If a robot's base joint overruns its ±170°, something has to stop it without harm to the castings. This part hangs from the turning turret and meets a fixed lug.

- Distance from the joint's axis: 136 mm.
- Turret seat (level 0): a 70 mm spot face with a 40 H7 bore through the 12 mm flange, and four M8 threads on a 54 mm circle. Below it the way is 46 mm wide down to −33.
- The lug's top is at −56. It is about 16 mm wide there, grows slightly wider downward, and stands opposite the part at the joint's zero.
- Contact must come 1 to 3° past the limit, at both ends.
- The drive's peak of 900 N m must leave no lasting bend.
- A crash at full speed brings 215 J. The part may then be spent, but must come out from above with the robot standing.
- Damp booth air. 400 a year.

A stiff stop would send 215 J into the castings as a very high force. This pin is meant to bend, so it is S355, which is ductile and cheap, turned from bar and zinc-plated.

- **Neck, 24 mm:** with the lug it stops the joint about 1.5° past the limit. The drive's peak is 900 / 0.136 = 6.6 kN. Even at the very tip, 62 mm from the root, that gives 6,600 x 62 / 1,357 = 302 MPa, under the 325 MPa yield of S355 bar over 63 mm thick.
- **Crash:** bending moves the contact to the lug's top edge, 48 mm from the root. The neck yields fully at 325 x 24³ / 6 / 48 = 15.6 kN, and 14 mm of bending absorbs about 218 J.
- **Length:** the tip is at −70, 14 mm below the lug's top.
- **Root:** a 3 mm radius where the neck meets the spigot.
- **Spigot and flange:** a spigot of 40 x 8 mm takes the side force, and the four screws hold the 68 x 10 mm flange against tilting. The seat is wide enough to draw a bent neck out upward.

The part in build123d (millimetres):

```python
"""J1 stop pin, upright as it hangs, with its axis on z. The turret seat, level 0 in the brief, is z = 256 here."""

import math
from dataclasses import dataclass
from build123d import *

PITCH = {3: 0.5, 4: 0.7, 5: 0.8, 6: 1, 8: 1.25, 10: 1.5, 12: 1.75, 16: 2}
CLEARANCE = {3: 3.4, 4: 4.5, 5: 5.5, 6: 6.6, 8: 9, 10: 11, 12: 14, 16: 18}
DRILL_POINT = 140


def sign(side):
    return 1 if side[0] == "+" else -1


def spot(side, level, a=0, b=0):
    return {"X": (level, a, b), "Y": (a, level, b), "Z": (a, b, level)}[side[-1]]


def polar(r, angle, centre=(0, 0)):
    return (centre[0] + r * math.cos(math.radians(angle)), centre[1] + r * math.sin(math.radians(angle)))


def ring(pcd, count, start=0, centre=(0, 0)):
    return [polar(pcd / 2, start + 360 * k / count, centre) for k in range(count)]


def polygon(*points):
    """Corners (a, b), or (a, b, radius) where they are rounded."""
    with BuildSketch() as sketch:
        with BuildLine():
            Polyline(*[p[:2] for p in points], close=True)
        make_face()
        for a, b, r in (p for p in points if len(p) > 2 and p[2]):
            fillet(sketch.vertices().sort_by_distance((a, b, 0))[0], r)
    return sketch.sketch


def spun(axis, profile, centre=(0, 0)):
    """A round body from its half section: points (radius, level) or (radius, level, corner radius)."""
    origin = spot(axis, 0, *centre)
    radial = Vector((0, 0, -1) if axis != "Z" else (0, 1, 0))
    section = Plane(origin, x_dir=radial, z_dir=radial.cross(Vector(spot(axis, 1)))).location * polygon(*profile).face()
    with BuildPart() as body:
        revolve(section, Axis(origin, spot(axis, 1)))
    return body.part


@dataclass
class Holes:
    """Holes from the level top, depth deep: "drill", "sink" (flat floor), "ream" or "tap" (d is the thread)."""
    name: str
    side: str
    top: float
    at: list
    d: float
    depth: float
    kind: str = "drill"
    through: bool = False
    fine: float = 0
    tip: float = DRILL_POINT

    @property
    def pitch(self):
        return self.fine or PITCH[self.d]

    @property
    def drill_d(self):
        return round((self.d - self.pitch) * 10 + 0.01) / 10 if self.kind == "tap" else self.d - 0.2 if self.kind == "ream" else self.d

    @property
    def full_depth(self):
        """How deep the last tool cuts its full size."""
        return self.depth + self.through * (2.2 * self.pitch if self.kind == "tap" else 1)

    @property
    def drill_depth(self):
        return self.full_depth + (2 * self.pitch if self.kind == "tap" else 0.5 if self.kind == "ream" else 0)

    @property
    def point(self):
        return 0 if self.kind == "sink" else self.drill_d / 2 / math.tan(math.radians(self.tip / 2))

    def cutters(self):
        section = [(0, 0), (self.d / 2, 0), (self.d / 2, self.full_depth), (self.drill_d / 2, self.full_depth), (self.drill_d / 2, self.drill_depth), (0, self.drill_depth + self.point)]
        section = [(r, self.top - sign(self.side) * h) for r, h in dict.fromkeys(section)]
        hole = spun(self.side[1], section)
        return [hole.moved(Pos(spot(self.side, 0, *p))) for p in self.at]


def machine(features):
    """Cuts the features from the part that is being built."""
    for feature in features:
        add(feature.cutters(), mode=Mode.SUBTRACT)


def screw_holes(name, side, top, at, thread, depth):
    return Holes(name, side, top, at, CLEARANCE[thread], depth, through=True)


@dataclass
class Round:
    """A turned piece along z from start. Outside and inside are steps (diameter, level at which it ends, and the radius at the next shoulder's foot); edges are chamfered."""
    start: float
    outside: list
    inside: list = ()
    edge: float = 0.3

    @property
    def end(self):
        return self.outside[-1][1]

    def line(self, inner=False):
        """The outside or the inside as points (radius, level), from the first end face to the last."""
        steps, out, c = self.inside if inner else self.outside, -1 if inner else 1, self.edge
        points, z = [], self.start
        for k, (d, to, *foot) in enumerate(steps):
            r = d / 2
            before = k == 0 or out * (d - steps[k - 1][0]) > 2 * c
            after = k == len(steps) - 1 or out * (d - steps[k + 1][0]) > 2 * c
            points += [(r - out * c, z), (r, z + c)] if before and d else [(r, z)]
            points += [(r, to - c), (r - out * c, to)] if after and d else [(r, to, *foot)]
            z = to
        return points

    def solid(self):
        inner = self.line(True) if self.inside else [(0, self.start), (0, self.end)]
        return spun("Z", self.line() + inner[::-1])


SLIP = 0.04  # under the bore, on the shaft
J1_PIN_D, J1_PIN_R, J1_PIN_ANGLE, J1_PIN_END = 24, 136, 203, 186
J1_PIN_SPIGOT = (40, 8)
J1_PIN_FLANGE = (68, 10)
J1_PIN_AT = polar(J1_PIN_R, J1_PIN_ANGLE)
J1_PIN_SCREWS = ring(54, 4, J1_PIN_ANGLE + 45, J1_PIN_AT)
TURRET_Z = 244
TURRET_FLANGE_T = 14
TURRET_SEAT = TURRET_Z + TURRET_FLANGE_T - 2
J1_PIN = Round(J1_PIN_END, [(J1_PIN_D, TURRET_SEAT - J1_PIN_SPIGOT[1], 3), (J1_PIN_SPIGOT[0] - SLIP, TURRET_SEAT), (J1_PIN_FLANGE[0], TURRET_SEAT + J1_PIN_FLANGE[1])], edge=0.5)
J1_PIN_CUTS = [screw_holes("Screws", "+Z", J1_PIN.end, ring(math.dist(*J1_PIN_SCREWS[::2]), 4, 45), 8, J1_PIN_FLANGE[1])]
blank = J1_PIN
cuts = J1_PIN_CUTS

with BuildPart() as piece:
    add(blank.solid())
    machine(cuts)

result = piece.part
```
